Close the upper end of a small hydraulic damper and guide its rod. Depths and heights count from the cylinder's end face.

- Cylinder, going down: M28×1 thread for 8 mm, a 2 mm relief, then a smooth 26.00 mm bore to 19.5 mm.
- An oil port opens into that bore from 15.8 to 18.8 mm deep and must stay free.
- Rod: 9.95 mm, chromed, sliding 41.3 mm at each full bend.
- At its lowest, the rod's end piece, wider than the rod, is 5 mm above the face.
- The face is 32 mm wide. A 7 mm oil plug, taken out for bleeding, sits in it with its middle 18.6 mm from the rod's axis.
- Pressure below: up to 220 bar, with oil up to 80 °C. Dust and sweat above.
- It is removed at overhaul.
- 1,000 a year.

One piece can guide, seal and close. Phosphor bronze runs well on chrome, so the rod needs no separate bush. All seats are turned in one chucking, which keeps the rod's bore true to the spigot.

The port and the rod's end piece fix the length. The spigot goes 15.5 mm deep, 0.3 mm short of the port. The flange is 4 mm high and leaves 1 mm under the end piece at its lowest. It is 30 mm across, which clears the plug by 0.1 mm, with two flats at 27 mm for a spanner.

Three grooves take 2 mm O-ring cord. The outer ring seals the 26 mm bore below the thread. Inside, the lower ring holds the pressure and the upper one, near the face, wipes the rod.

A bare O-ring on a sliding rod is good for 50 to 100 bar, not 220, so the lower ring has a PTFE back-up ring above it, on the side away from the pressure. The back-up ring is cut on the slant, to go into the closed groove. The other two grooves are 2.65 mm wide; this one is 1.4 mm wider, 4.05 mm, to hold both rings. That leaves 4.55 mm of bore below the wiper's groove.

On the ring between rod and bore, 220 bar push with 10 kN. Nearly 5 mm of M28×1 hold it with under 50 MPa of shear. The spigot is 25.94 mm, so little gap lies behind the outer ring. At 220 bar that ring must still be of 90 Shore; the usual 70 would creep into the gap.

The model, in CadQuery:

```python
"""Rod guide."""

import math
import cadquery as cq

RELIEF = 2
ROD_D = 10
END_THREAD = 28
GUIDE_THREAD_L = 8
SEAL_GROOVE = (21.7, 2.65)
ROD_GROOVE_D = 13.5
BACKED_GROOVE_W = SEAL_GROOVE[1] + 1.4  # the rod seal's groove also holds a PTFE back-up ring, above the O-ring
SLIDING = 0.06
GUIDE_SEAT, GUIDE_GROOVE_D = (26, 19.5), 22.7  # the cylinder's smooth bore: diameter, and depth of its end; then the diameter of the outer groove's floor
GUIDE_L, GUIDE_FLANGE, GUIDE_FLATS, GUIDE_SEALS = 15.5, (30, 4), 27, (-14, -10, -1.4)  # seals: outer, rod, wiper


def groove_outline(r, floor_d, z, width):
    return [(r, z), (floor_d / 2, z), (floor_d / 2, z + width), (r, z + width)]


def male_thread(d, shoulder, tip, pitch=1):
    """The outline of a thread from the relief at its shoulder to its chamfered tip."""
    way, root = math.copysign(1, tip - shoulder), d / 2 - 0.7 * pitch
    relief = shoulder + way * RELIEF * pitch
    return [(root, shoulder), (root, relief), (d / 2, relief), (d / 2, tip - way * 0.7 * pitch), (root, tip)]


GUIDE_R = (GUIDE_SEAT[0] - SLIDING) / 2
ROD_GUIDE = [(ROD_D / 2, -GUIDE_L), (GUIDE_R - 0.4, -GUIDE_L), (GUIDE_R, 0.4 - GUIDE_L), *groove_outline(GUIDE_R, GUIDE_GROOVE_D, GUIDE_SEALS[0], SEAL_GROOVE[1]),
             (GUIDE_R, 0.5 - GUIDE_THREAD_L), *male_thread(END_THREAD, 0, 0.5 - GUIDE_THREAD_L)[::-1], (GUIDE_FLANGE[0] / 2, 0), (GUIDE_FLANGE[0] / 2, GUIDE_FLANGE[1] - 1),
             (GUIDE_FLANGE[0] / 2 - 1, GUIDE_FLANGE[1]), (ROD_D / 2, GUIDE_FLANGE[1]),
             *[p for z, width in zip(GUIDE_SEALS[:0:-1], (SEAL_GROOVE[1], BACKED_GROOVE_W)) for p in groove_outline(ROD_D / 2, ROD_GROOVE_D, z, width)[::-1]]]

flats = cq.Workplane("XY").rarray(1, GUIDE_FLATS + 10, 1, 2).rect(30, 10).extrude(GUIDE_FLANGE[1])
guide = cq.Workplane("XZ").polyline(ROD_GUIDE).close().revolve(360, (0, 0), (0, 1)).cut(flats)

result = guide
```
